- Needed: 20,000 a year, one to a motor. It is the rotor's iron, and turns round the outside of a four-pole stator.
- Datum: the axis, and z 0 at the stator's lower end.
- Stator: 76 across, 24 slots, z 0 to 65. The radial air gap should be 0.3 to 0.4.
- A conducting cage of cast aluminium alloy passes through the core. Its bars need about 870 mm² in all, and join end rings that cover radii 38.6 to 46.6 at both ends.
- An aluminium shell, 106 outside, is then cast round the core and needs a wall of about 3 mm.
- Up to 1,590 rpm and 4 Nm at starting.
- The motor should start smoothly from any position.

The shell leaves 100 mm outside and the gap asks for a bore of 76.7, with 65 of length to match the stator. The core is stamped and interlocked from 0.5 mm M400-50A.

There are 34 slots, 5 deep between parallel 2.3 mm teeth. Each gives 25.8 mm², so 34 × 25.8 = 877 mm². They lie between radii 38.7 and 43.7, inside the end rings' cover. Behind them 6.3 mm of yoke remains; 8.5 teeth a pole ask for 8.5 × 2.3 × 2/π / 2 = 6.2.

As 34 and 24 share only the factor two, few teeth line up at once. A 15° skew, one stator slot, evens out the rest for starting.

The slots are closed towards the bore, so the molten metal stays in. The bore is ground last, in the cast rotor, which leaves bridges of 0.35.

The model, in CadQuery:

```python
"""Rotor core."""

import math
import cadquery as cq

STACK = 65
STATOR_D = 76
AIR_GAP = 0.35
ROTOR_D = 100
ROTOR_BORE = STATOR_D + 2 * AIR_GAP
BARS, BAR_BRIDGE, BAR_H, BAR_CORNER, ROTOR_TOOTH_W, SKEW = 34, 0.35, 5, 1, 2.3, 15  # bars and rings are sized for A380, 23 % IACS


def tapered_slot(count, tooth, foot, top):
    """Corners of a slot between parallel teeth: up one wall, across its top and down the other."""
    half_pitch = math.pi / count
    return [(x, side * (x * math.sin(half_pitch) - tooth / 2) / math.cos(half_pitch)) for x, side in ((foot, -1), (top, -1), (top, 1), (foot, 1))]


def cage_bars():
    foot = ROTOR_BORE / 2 + BAR_BRIDGE
    corners = tapered_slot(BARS, ROTOR_TOOTH_W, foot, foot + BAR_H)
    slot = cq.Sketch().polygon(corners + corners[:1]).vertices().fillet(BAR_CORNER)
    bar = cq.Workplane("XY").placeSketch(slot).twistExtrude(STACK, SKEW).val()
    return cq.Workplane("XY").polarArray(0, 0, 360, BARS).eachpoint(lambda loc: bar.moved(loc))


stock = 0

core = (
    cq.Workplane("XY")
    .circle(ROTOR_D / 2)
    .circle(ROTOR_BORE / 2 - stock)
    .extrude(STACK)
    .cut(cage_bars())
)

result = core
```
